- Lets the crew raise or lower a camera lift by hand when the power is off. One hand holds the brake's lever, the other turns this.
- It sits on the motor's upright rear shaft: 12 mm across, 24 mm long above the motor's cap, with a 0.5 mm deep flat that starts 4 mm above the cap.
- One turn moves the lift 10 mm. Raising the load takes 1.5 N m at the shaft.
- The shaft turns at up to 1,800 rpm in normal use, with people nearby.
- The column's face is 82.5 mm from the shaft's axis.
- Four are needed a year.

At 1.5 N m a grip of 67 mm asks 1.5 / 0.0335 = 45 N at the rim, which one hand can give. It also has to spin at 1,800 rpm beside people, so I keep it round, with no crank or spokes. Bare, that still isn't safe: the sharp edges of the flutes pass at 6.3 m/s, and can catch a sleeve or hurt a finger. So I ask the designer of the lift's drive for a closed cover, 90 mm across and 45 mm high inside, screwed to the motor's cap and taken off only with a key and with the power off. The cap is drilled off the motor, so that no chips reach the encoder. Under the cover the wheel has 4 mm free all round and 6 mm above. The lift mustn't run under power without the cover.

It is turned from 6061 bar. Eight milled flutes, 5 mm deep, give the fingers hold. Below the grip a skirt of 82 mm keeps the hand off the motor; it still clears the column by 41 mm.

The 12 mm bore is blind and 22 mm deep. With the wheel set 4 mm above the cap, 20 mm of shaft goes in and 2 mm stays free. An M6 set screw through the skirt bears on the flat, so the wheel can't slip round. Its hole is opened to 7 mm for the first 21 mm, which leaves only the inner part to tap.

The model, in CadQuery:

```python
"""Hand wheel. Turns the lift by hand, while the brake's lever is held down. A set screw bears on the shaft's flat. Under power it needs a closed cover over it, 90 across and 45 high inside."""

import cadquery as cq

LEAD_IN = 0.5
REAR_SHAFT = 12
HAND_WHEEL, GRIP, FLUTES, FLUTE_R, SET_SCREW_Z = (82, 14), (67, 19, 35), 8, 7, 7  # skirt; grip across, from, to

(skirt, skirt_h), (grip, low, high) = HAND_WHEEL, GRIP

flutes = (
    cq.Workplane("XY", origin=(0, 0, low + 1))
    .polarArray(grip / 2 + 2, 0, 360, FLUTES)
    .circle(FLUTE_R)
    .extrude(high)
)

wheel = (
    cq.Workplane("XZ")
    .polyline([(0, 0), (skirt / 2, 0), (skirt / 2, skirt_h), (grip / 2, low), (grip / 2, high - 1), (grip / 2 - 1, high), (0, high)])
    .close()
    .revolve(360, (0, 0, 0), (0, 1, 0))
    .cut(flutes)
    .faces("<Z")
    .workplane(origin=(0, 0, 0))
    .hole(REAR_SHAFT, 22)
    .faces("<Z")
    .edges()
    .chamfer(LEAD_IN)
    .copyWorkplane(cq.Workplane("YZ", origin=(skirt / 2, 0, SET_SCREW_Z)))
    .pushPoints([(0, 0)])
    .cboreHole(6, 7, skirt / 2 - 20, skirt / 2 - 3)
)

result = wheel
```
